Please design the wall that closes the rear end of a snow robot's welded box. Ten a year.

Heights are from the box's underside, widths from its centre line. The side walls are 5 mm 5052 aluminium with outer faces 284 mm apart; your wall stands against their rear ends. The deck's top is at 83 mm and the shelf's underside at 273 mm, and both butt against your inner face. A top frame rests on you at 358 mm.

A battery tray slides out over the deck through this wall. Loaded, it is 213 mm wide and 183 mm high. A door seals the way out with a foam ring 14 mm wide, which presses on the wall with about 620 N in all. An aerial with an M6 threaded neck and a 10 mm foot sits on the centre line at 312 mm.

The wall lives in salt slush, from -25 to 40 °C.

The wall has to let the batteries through, give the door a flat sealing face and tie the box's corners. It is laser-cut from 5 mm 5052, the same sheet as the side walls, so it welds to them evenly and can stay bare.

It is 279 mm wide, not 284. Each edge covers half of the side wall's thickness, and the open 2.5 mm step takes the corner weld. Its height is the full 358 mm.

The opening is 224 × 190 mm, with 6 mm corner radii. Its lower edge is level with the deck, so the tray meets no sill, and its upper edge is level with the shelf's underside. The load has 5.5 mm of room each side and 7 mm above. Beside the opening 27.5 mm of wall remains, enough for the 14 mm foam ring. The aerial has a 6.6 mm hole.

CAD program (CadQuery, mm):

```python
"""Rear wall, drawn flat: x from the centre line, y up from the robot's zero, which is 191 below the box's underside."""

import cadquery as cq

PLATE = 5
HEAVY = 6
CLEAR = {3: 3.2, 4: 4.5, 6: 6.6, 8: 9, 10: 11, 12: 13}
BOX_HALF = 142
BOX_BOTTOM = 191
BOX_TOP = 555
WALL_TOP, INSIDE = BOX_TOP - HEAVY, BOX_HALF - PLATE
CORNER_LAP = PLATE / 2  # the rest of each corner takes the weld
DECK_TOP = 274
SHELF_TOP = 469
HATCH_HALF = 112
HATCH_TOP = SHELF_TOP - PLATE
ANTENNA_Y = 0
ANTENNA_Z = 503

wall = (
    cq.Workplane("XY")
    .center(0, (BOX_BOTTOM + WALL_TOP) / 2)
    .rect(2 * (INSIDE + CORNER_LAP), WALL_TOP - BOX_BOTTOM)
    .extrude(PLATE)
)

hatch = (
    cq.Workplane("XY")
    .center(0, (DECK_TOP + HATCH_TOP) / 2)
    .rect(2 * HATCH_HALF, HATCH_TOP - DECK_TOP)
    .extrude(PLATE)
    .edges("|Z")
    .fillet(6)
)

antenna_hole = (
    cq.Workplane("XY")
    .center(ANTENNA_Y, ANTENNA_Z)
    .circle(CLEAR[6] / 2)
    .extrude(PLATE)
)

result = wall.cut(hatch).cut(antenna_hole)
```
